- Roof of a racing quadcopter's cage; it ties four posts together and takes the blow when the aircraft lands upside down.
- Datum: plate centre, y forward.
- Posts: 5 mm across, M3 threads, at x = ±13.5, y = ±39.5 mm, screwed from above.
- Strength: 200 N on the middle without staying bent.
- A video transmitter is tied to the plate with ties up to 3 mm wide.
- Front: a camera 20 mm wide tilts between the front posts and needs room behind it.
- Rear: an antenna mount 10.6 mm wide slides up between the rear posts and passes through the plate's level from y = -41.5 mm backward.
- Outdoor and wet use; keep it light; fibre laminates are not available.
- Quantity: 1,000 a year.

The 200 N on the middle decides the thickness. The waist is 20 mm wide, less two 3.2 mm tie slots, so 13.6 mm carries the load. As a simple span between the posts, 2 mm of 7075-T6 yields at about 250 N; 1.5 mm would yield at about 140 N.

From the waist the plate spreads to four round ears of 3.1 mm radius at the posts. At the front, a round notch of 9.8 mm radius leaves room behind the camera. At the rear, an open vee lets the antenna mount rise through the plate's level. Two windows beside the vee turn the rear into a light truss, and the whole plate weighs about 7 g.

The slots lie on either side of a 5.8 mm spine, so a tie can loop round it. The plate is drilled and routed from flat sheet, slots and windows before the outline, with inside corners of 1.1 mm or more for the cutter. It is then anodised.

The part in CadQuery (millimetres):

```python
"""Top plate."""

import math
import cadquery as cq

post_x = 13.5
post_y = 39.5
posts = [(post_x, post_y), (-post_x, post_y), (-post_x, -post_y), (post_x, -post_y)]
hole_d = 3.2  # ISO 273 close clearance for M3
lead_in = 0.3
corner_r = 1.1  # least inside corner of the routed pieces
top_t = 2
waist_x = 10
waist_y = 15
top_ear_r = 3.1
notch_y = 27.4
notch_r = 9.8
vee_y = 24.9
vee_x = 1.7
vee_knee_y = 36.6
vee_r = 2.5
spine_x = 2.9
tie_slot_w = 3.2
tie_slot_y = (1.5, 24)
tie_slot_slant = 1.3
truss_front_y = 11.1
truss_knee_y = 22.8
truss_tip_x = 9
truss_tip_y = 29.9


def polar(r, angle):
    return cq.Vector(r * math.cos(math.radians(angle)), r * math.sin(math.radians(angle)))


def corners(body, *points):
    """The plate's upright edges that lie at these points."""
    return [body.edges(cq.selectors.NearestToPointSelector((x, y, top_t / 2))).val() for x, y in points]


def tangent_point(point, centre, r, side):
    """Where a line from the point touches the circle; side 1 is anticlockwise of the point, seen from the centre."""
    away = cq.Vector(point) - cq.Vector(centre)
    return cq.Vector(centre) + polar(r, math.degrees(math.atan2(away.y, away.x) + side * math.acos(r / away.Length)))


def toward(a, b, distance):
    return a + (b - a).normalized() * distance


def top_outline():
    front_ear, rear_ear = cq.Vector(post_x, post_y), cq.Vector(post_x, -post_y)
    notch = cq.Vector(0, notch_y + notch_r)
    crossing = toward(notch, front_ear, (front_ear - notch).Length * notch_r / (notch_r + top_ear_r))
    notch_end = tangent_point(crossing, notch, notch_r, -1)
    notch_mid = toward(notch, (cq.Vector(0, notch_y) + notch_end) * 0.5, notch_r)
    front_inner = tangent_point(crossing, front_ear, top_ear_r, -1)
    front_outer = tangent_point((waist_x, waist_y), front_ear, top_ear_r, 1)
    rear_outer = tangent_point((waist_x, -waist_y), rear_ear, top_ear_r, -1)
    rear_inner = rear_ear - cq.Vector(top_ear_r, 0)
    vee = [(rear_inner.x, -vee_knee_y), (vee_x, -vee_y)]
    half = (
        cq.Workplane("XY")
        .moveTo(0, notch_y)
        .threePointArc(notch_mid, notch_end)
        .lineTo(front_inner.x, front_inner.y)
        .threePointArc(front_ear + cq.Vector(0, top_ear_r), front_outer)
        .lineTo(waist_x, waist_y)
        .lineTo(waist_x, -waist_y)
        .lineTo(rear_outer.x, rear_outer.y)
        .threePointArc(rear_ear - cq.Vector(0, top_ear_r), rear_inner)
        .lineTo(*vee[0])
        .lineTo(*vee[1])
        .lineTo(0, -vee_y)
        .close()
        .extrude(top_t)
    )
    half = half.newObject(corners(half, *vee, (waist_x, waist_y), (waist_x, -waist_y))).fillet(vee_r)
    return half.mirror("YZ", union=True)


def top_windows():
    """Two slots for ties, and the two windows of the rear truss, each drawn through the centres of its corners."""
    inner, outer = spine_x + corner_r, spine_x + tie_slot_w - corner_r
    rear, front = tie_slot_y[0] + corner_r, tie_slot_y[1] - corner_r
    tie_slot = (
        cq.Workplane("XY")
        .polyline([(inner, rear + tie_slot_slant), (outer, rear), (outer, front), (inner, front)])
        .close()
        .offset2D(corner_r)
        .extrude(top_t)
    )
    truss = (
        cq.Workplane("XY")
        .polyline([(inner, -truss_front_y), (inner, -truss_knee_y), (truss_tip_x, -truss_tip_y)])
        .close()
        .offset2D(corner_r)
        .extrude(top_t)
    )
    return tie_slot.union(truss).mirror("YZ", union=True)


result = (
    top_outline()
    .cut(top_windows())
    .faces(">Z")
    .workplane(origin=(0, 0, top_t))
    .pushPoints(posts)
    .cskHole(hole_d, hole_d + 2 * lead_in, 90)
)
```
